Above each pole's contacts in a 690 V circuit breaker, steel plates split the arc. Design the case that holds them; gas may leave only upward between them. x runs from the pole's middle, y back from the body's front, z up from its underside, in mm.

- Fourteen plates, 1.5 thick and 62 wide, 4.8 apart from y 52.8 to 115.2; the middle twelve reach down to z 200. Ears 68 across hang from z 256 down to 238. A lid is screwed on top.
- Chamber: 84.6 wide at y 47, 86 at y 123.
- Supports: a rear tongue 28 wide, its face at y 125, with a 10.5 hole at z 247 (beside it the chamber is open further back); a front ledge at z 247, ending at y 40, with an M6 nut at y 34.
- Below: the moving contact's hood, radius 138 about y 119, z 57; a fixed canopy, its edge at y 125, top z 214.7.
- The arc comes from a horn 24 wide at y 124. The last plate's toe reaches y 121.9 at z 213.

It must lift out from above. 60,000 a year.

The walls face the arc and must neither melt nor track, so the case is glass-filled polyester (BMC), compression moulded upright. The upper half of the tool forms the inside with the ears' grooves. These are 2 mm wide at the top and 1.7 at the floor for the 1.5 mm ears, and end at z 238, where the ears stand.

The ways past the plates are shut, but for running gaps. A flange 83.4 wide fills the chamber to within about 1 mm a side. The back reaches down to the canopy, 0.6 in front of its edge. The front skirt is curved at radius 139 about the contact's pivot, so the hood swings 1 mm beneath it.

The rear wall has an opening 32 wide for the arc from the horn. Further up it becomes a blind groove with room for the last plate's toe.

A 10 mm peg enters the tongue by 4 mm, and a 5 mm tab takes one screw in front. The case begins at y 47, 7 behind the ledge. With the screw out it slides forward, the peg comes free, and it lifts out.

The part in CadQuery (millimetres):

```python
"""Chute case. It hangs by a peg in the rear housing's tongue and by a screwed tab in front, and comes out through the top of the chamber.
A flange shuts the chamber beside it, its back reaches down to the canopy and its skirt to the hood of the cage, which carries the moving contact: the gas must go between the plates."""

import cadquery as cq
import math

DRAFT = 0.5
SIDES = (-1, 1)
HEIGHT = 300
TONGUE_Y = 125
TONGUE_Z = 247
UPPER_Z = 169
CANOPY_Z = (211, 214.7)
CAGE_PIVOT = (119, 57)
SCREEN_HALF = 41.7  # cage and chute span the chamber
CAGE_WALL = (84, 90)
HOOD_FRONT, HOOD_Z = 63, (180, 190.5)
HOOD_R = math.dist(CAGE_PIVOT, (CAGE_WALL[0], HOOD_Z[1]))  # the hood is round about the cage's pivot
CHUTE_Y, CHUTE_Z, CHUTE_HALF, CHUTE_ROOM, CHUTE_WALL = (47, 121), (197, 256), 37.5, 32, 3
CHUTE_SCREW_Y = 34
CHUTE_TAB = (12, 27, 5)
CHUTE_PEG = (10, 129)
SKIRT_R, SKIRT_END, CHUTE_BACK = HOOD_R + 1, HOOD_FRONT + 2, TONGUE_Y - 0.3  # the skirt's underside follows the cage's hood
SPLITTERS = 12
SPLITTER_T = 1.5
SPLITTER_PITCH = 4.8
SPLITTER_EAR = (34, 18)
CHUTE_PLATE_YS = [sum(CHUTE_Y) / 2 + (k - (SPLITTERS + 1) / 2) * SPLITTER_PITCH for k in range(SPLITTERS + 2)]  # the first and the last are the runners
RUNNER_Z = 218
REAR_TOE = (24, 9)
LID_BOSS = 8
LID_PILOT = (2.9, 12)
LID_SCREWS = [(s * CHUTE_HALF, (CHUTE_PLATE_YS[k] + CHUTE_PLATE_YS[k + 1]) / 2) for s in SIDES for k in (0, SPLITTERS)]


def drafted_block(z, depth, half, y0, y1, radius=0):
    """A block from the height z, up or down, which narrows by the draft on its way; radius rounds its upright corners."""
    outline = cq.Sketch().rect(2 * half, y1 - y0)
    if radius:
        outline = outline.vertices().fillet(radius)
    return cq.Workplane("XY", origin=(0, (y0 + y1) / 2, z)).placeSketch(outline).extrude(depth, taper=DRAFT)


def drafted_discs(z, depth, diameter, centres):
    """Round pieces from the height z, up or down, which narrow by the draft on their way."""
    return cq.Workplane("XY", origin=(0, 0, z)).pushPoints(centres).circle(diameter / 2).extrude(depth, taper=DRAFT)


def over_hood(y):
    """The height of the skirt's lip at y."""
    return CAGE_PIVOT[1] + ((SKIRT_R + CHUTE_WALL) ** 2 - (CAGE_PIVOT[0] - y) ** 2) ** 0.5


def chute_room():
    """The inside of the case, down to the skirt's lip, with a groove for each ear of the plates."""
    (y0, y1), (low, top), (ear, ear_high) = CHUTE_Y, CHUTE_Z, SPLITTER_EAR
    wide = SPLITTER_T / 2 + 0.25
    section = (
        cq.Workplane("YZ")
        .polyline([(y0, over_hood(y0)), (SKIRT_END, over_hood(SKIRT_END)), (SKIRT_END + 5, low - 1), (y1, low - 1), (y1, HEIGHT), (y0, HEIGHT)])
        .close()
        .extrude(HEIGHT, both=True)
    )
    grooves = (
        cq.Workplane("XY", origin=(0, 0, top))
        .pushPoints([(0, y) for y in CHUTE_PLATE_YS])
        .rect(2 * (ear + 0.4), 2 * wide)
        .extrude(-ear_high, taper=DRAFT)
    )
    room = drafted_block(top, UPPER_Z - top, CHUTE_ROOM, y0 + CHUTE_WALL, y1 - CHUTE_WALL, 1)
    return room.intersect(section).union(grooves)


def chute_arch():
    """The gap in the rear wall through which the arc passes from the horn to the runner; above it the runner's toe has a blind groove."""
    return drafted_block(CHUTE_Z[0] - 1, RUNNER_Z + SPLITTER_EAR[1] + 2 - CHUTE_Z[0], REAR_TOE[0] / 2 + 4, CHUTE_Y[1] - 2 * CHUTE_WALL, CHUTE_Y[1] + 1.4)


(y0, y1), (half, front, thick), (peg, end) = CHUTE_Y, CHUTE_TAB, CHUTE_PEG

hood = cq.Workplane("YZ").center(*CAGE_PIVOT).circle(SKIRT_R).extrude(HEIGHT, both=True)
skirt = drafted_block(TONGUE_Z, UPPER_Z - TONGUE_Z, SCREEN_HALF, y0, SKIRT_END).cut(hood)

dowel = (
    cq.Workplane("XZ", origin=(0, y1 - 1, TONGUE_Z))
    .circle(peg / 2)
    .extrude(-(end - y1 + 1))
    .faces("|Y")
    .edges()
    .chamfer(peg / 10)
)

case = cq.Workplane("XY")
for z in CHUTE_Z:
    case = case.union(drafted_block(TONGUE_Z, z - TONGUE_Z, CHUTE_HALF, y0, y1, 3))
    case = case.union(drafted_discs(TONGUE_Z, z - TONGUE_Z, LID_BOSS, LID_SCREWS))

case = (
    case.union(drafted_block(TONGUE_Z, CHUTE_WALL, SCREEN_HALF, y0, CHUTE_BACK))
    .union(drafted_block(TONGUE_Z, CANOPY_Z[1] - 1.2 - TONGUE_Z, SCREEN_HALF, y1 - CHUTE_WALL, CHUTE_BACK))
    .union(skirt)
    .union(drafted_block(TONGUE_Z, thick, half, front, y0 + 2.5, 2))
    .union(dowel)
    .cut(chute_room())
    .cut(chute_arch())
    .cut(drafted_discs(TONGUE_Z + thick, -thick, 6.6, [(0, CHUTE_SCREW_Y)]))
    .cut(drafted_discs(CHUTE_Z[1], -LID_PILOT[1], LID_PILOT[0], LID_SCREWS))
)

result = case
```
